- A pair of these holds the rear eye of a linear actuator that lifts a mower's deck.
- Datum: the axis of the pin, 9.95 mm in diameter, which passes through both lugs.
- The lug stands on a flat 6.35 mm steel plate whose top is 16.6 mm below the axis. The plate has a slot 20.3 × 6.65 mm, centred 6 mm behind the axis. A rail lies directly under that plate.
- The actuator's gear case is wider than the pair and begins 14 mm ahead of the axis.
- The pair takes up to 2,550 N, pushing rearward; each lug gets half.
- The actuator tilts a few degrees about the pin as the deck moves.
- Wet grass and dust all season.
- 2,400 a year.

Each lug sees 1,275 N at 16.6 mm above its foot, a bending moment of 21 N m. Laser-cut S235 plate of 6.35 mm, with a 35 mm foot, has a modulus of 1,296 mm³ there and reaches only 16 MPa. The pin presses on its hole with 1,275 / (9.95 × 6.35) = 20 MPa.

The shape leans with the load. The front edge is upright and stops 11 mm ahead of the pin, 3 mm short of the gear case. The rear edge slopes down to 24 mm behind the pin, so the foot is longest on the side that is pressed down, and about 9 mm of steel backs the hole.

A tab 20 mm wide drops into the plate's slot and sets the lug's place for welding. It is 4.76 mm deep, so it cannot touch the rail below the plate. The 10.3 mm hole leaves the pin some play after welding and coating.

CAD program (OpenSCAD, mm):

```openscad
// Actuator lug.

$fn = 96;

T_BEAM = 4.76;
T_PLATE = 6.35;
RAIL_H = 38.1;
TAB_W = 20;
RAIL_Z = 268;
RAIL_TOP = RAIL_Z + RAIL_H / 2;
PIN_HOLE = 10.3;
ACTUATOR_EYE = [118, 310];
EYE_FOOT_X = [-45, 11];
EYE_LUG_X = -24;
EYE_TAB_X = -6;

eps = 0.01;

foot = RAIL_TOP + T_PLATE - ACTUATOR_EYE[1];
front = EYE_FOOT_X[1];
top = 12;
back = -10;       // where the sloping edge would meet the top
corner_r = 10;
slope = atan2(top - foot, back - EYE_LUG_X);


// The lug's face, square at the foot and rounded at the top.
module outline() {
    hull() {
        polygon([[EYE_LUG_X, foot], [front, foot], [front, top - corner_r]]);
        for (x = [front - corner_r, back + corner_r * tan(slope / 2)])
            translate([x, top - corner_r])
                circle(r = corner_r);
    }
}


// Tabs below a level edge.
module add_tabs(places, edge, height) {
    for (x = places)
        translate([x - TAB_W / 2, edge - height])
            square([TAB_W, height + eps]);
}


linear_extrude(height = T_PLATE)
    difference() {
        union() {
            outline();
            add_tabs([EYE_TAB_X], foot, T_BEAM);
        }
        circle(d = PIN_HOLE);
    }
```
